- Closes the rear of a robot joint over its electronics and brake; service staff take it off often.
- Heights run along the joint's axis; angles start at the arm's side port.
- Joint shell: Ø120 rim on a plane that crosses the axis at 47 mm and rises 15° toward the port. A foam gasket, 1.35 mm when squeezed, lies on it.
- Fixing points: three M3 threaded posts, tops at 72 mm, on a 97 mm circle at 60°, 180° and 300°.
- Tallest thing inside: the brake's knob, Ø11, 27 mm off the axis at 255°, up to 76.5 mm.
- Knocks, glue splashes, IP54. People work beside it, so no sharp edges or proud screws.
- 1,500 a year.

At 1,500 a year a simple mould pays, and PC-ABS takes knocks. The mould parts about 0.5 mm above the slanted rim, where the bead's lower radius ends, and opens along the axis, so it needs no slides; all walls have draft, 1° on the outside.

The wall is 2.5 mm. The crown stands at 84 mm, which leaves 5 mm over the lifted knob. The slant makes the cap about 20 mm deep at the port and 52 mm opposite, where a hand then gets at the electronics from the side.

Three wells reach down to the posts. Each has a 2.5 mm floor, so an M3 head ends 6.5 mm below the crown. The screw holes lead inside the gasket, and plain heads wouldn't seal them, so the cap would miss IP54. It is therefore fitted with M3 screws that have an O-ring in a groove under the head. The ring seals on the well's floor, and stays on its screw when the cap comes off. The posts carry a push on the cap only near them. Over the knob the crown bends 1 mm at 40 N if its edge turns freely, and at 110 N if it is held stiff (PC-ABS, 2,300 N/mm²); a hand pushes harder. With only 1 mm of room, the crown would then press the lifted knob down, and could drop the brake into a moving joint. That is why 5 mm are free over the knob: 150 N bend the crown 3.8 mm at most, and it takes 200 N or more to reach the knob. A bead stands up to 1.2 mm proud along the rim and stiffens it over the gasket. Left square, its upper and lower edges would be as sharp as 75° in places, because of the slant, and would miss the need for no sharp edges. Both have a 0.5 mm radius. The crown's edge has a 5 mm chamfer with rounded corners.

CAD program (FreeCAD, mm):

```python
"""Large cap."""

import FreeCAD as App
import Part
from FreeCAD import Vector
from math import cos, hypot, radians, sin, tan

CLEAR = {3: 3.4}
POST_ANGLES = (60, 180, 300)  # standoffs of the cap
GASKET_FITTED = 1.35
WELL_D = 6.5
BEAD_ROUND = 0.5  # on both edges of the cap's bead


class Large:
    """J1 to J3."""
    d = 120
    crown = 84  # the crown has 5 to bend in, over the brake's lifted knob
    seam, slant = 47, 15  # where the cap's seam crosses the axis, and its angle
    cap_wall, cap_chamfer, bead = 2.5, 5, 5
    deck = 39
    post_pcd = 97
    standoff = 33
    well = deck + standoff


def corners(points):
    """An outline of (r, z) points; a third number is the chamfer of that corner."""
    out = []
    for before, here, after in zip(points[-1:] + points[:-1], points, points[1:] + points[:1]):
        if len(here) == 2:
            out.append(here)
            continue
        for other in (before, after):
            share = here[2] / hypot(other[0] - here[0], other[1] - here[1])
            out.append((here[0] + (other[0] - here[0]) * share, here[1] + (other[1] - here[1]) * share))
    return out


def section(points):
    """The half section of a turned piece."""
    outline = [Vector(r, 0, z) for r, z in corners(points)]
    return Part.Face(Part.makePolygon(outline + outline[:1]))


def turned(points):
    return section(points).revolve(Vector(0, 0, 0), Vector(0, 0, 1), 360)


def on_circle(pcd, angles, z=0):
    return [Vector(pcd / 2 * cos(radians(a)), pcd / 2 * sin(radians(a)), z) for a in angles]


def below_seam(s, lift=0):
    """A block that fills the space under the slanted seam plane."""
    block = Part.makeBox(200, 200, 100, Vector(-100, -100, lift - 100))
    place = App.Placement(Vector(0, 0, s.seam), App.Rotation(Vector(0, 1, 0), -s.slant))
    return block.transformed(place.toMatrix())


def circles_above(shape, z):
    return [e for e in shape.Edges if isinstance(e.Curve, Part.Circle) and e.CenterOfMass.z > z]


def cap_body(s):
    """The cap's outside: a drafted cup with a chamfered crown, and a bead along the slanted rim."""
    r, low = s.d / 2, s.seam - s.d / 2 * tan(radians(s.slant)) - 2
    draft = (s.crown - low) * tan(radians(1))
    bead = Part.makeCone(r + 1.2, r + 1.2 - draft, s.crown - low, Vector(0, 0, low))
    bead = bead.common(below_seam(s, s.bead))
    cup = turned([(0, low), (r, low), (r - draft, s.crown, s.cap_chamfer), (0, s.crown)])
    body = bead.fuse(cup).removeSplitter()
    body = body.makeFillet(s.cap_wall, circles_above(body, s.crown - s.cap_chamfer - 0.1))
    body = body.cut(below_seam(s, GASKET_FITTED))
    # Only the bead's two edges, and the straight seam between them, lie outside r
    rim = []
    for edge in body.Edges:
        middle = edge.valueAt((edge.FirstParameter + edge.LastParameter) / 2)
        if not isinstance(edge.Curve, Part.Line) and hypot(middle.x, middle.y) > r:
            rim.append(edge)
    return body.makeFillet(BEAD_ROUND, rim)


def cap_room(s):
    """The cap's inside, less the three screw bosses."""
    r, low, top = s.d / 2 - s.cap_wall, s.seam - s.d / 2 * tan(radians(s.slant)) - 2, s.crown - s.cap_wall
    room = turned([(0, low), (r, low), (r - (top - low) * tan(radians(1)), top, s.cap_chamfer - s.cap_wall / 2), (0, top)])
    room = room.makeFillet(s.cap_wall / 2, circles_above(room, top - s.cap_chamfer))
    bosses = [Part.makeCone(WELL_D / 2 + 1.5, WELL_D / 2 + 1.7, s.crown - s.well, at)
              for at in on_circle(s.post_pcd, POST_ANGLES, s.well)]
    return room.cut(bosses)


def cap_wells(s):
    """Each takes an M3 screw with an O-ring under its head, which seals on the seat."""
    seat = s.well + s.cap_wall
    well = turned([(0, s.well), (CLEAR[3] / 2, s.well), (CLEAR[3] / 2 + 0.05, seat), (WELL_D / 2, seat), (WELL_D / 2 + 0.15, s.crown + 1), (0, s.crown + 1)])
    return [well.translated(at) for at in on_circle(s.post_pcd, POST_ANGLES)]


s = Large

result = cap_body(s).cut(cap_room(s)).cut(cap_wells(s)).removeSplitter()
Part.show(result)
```
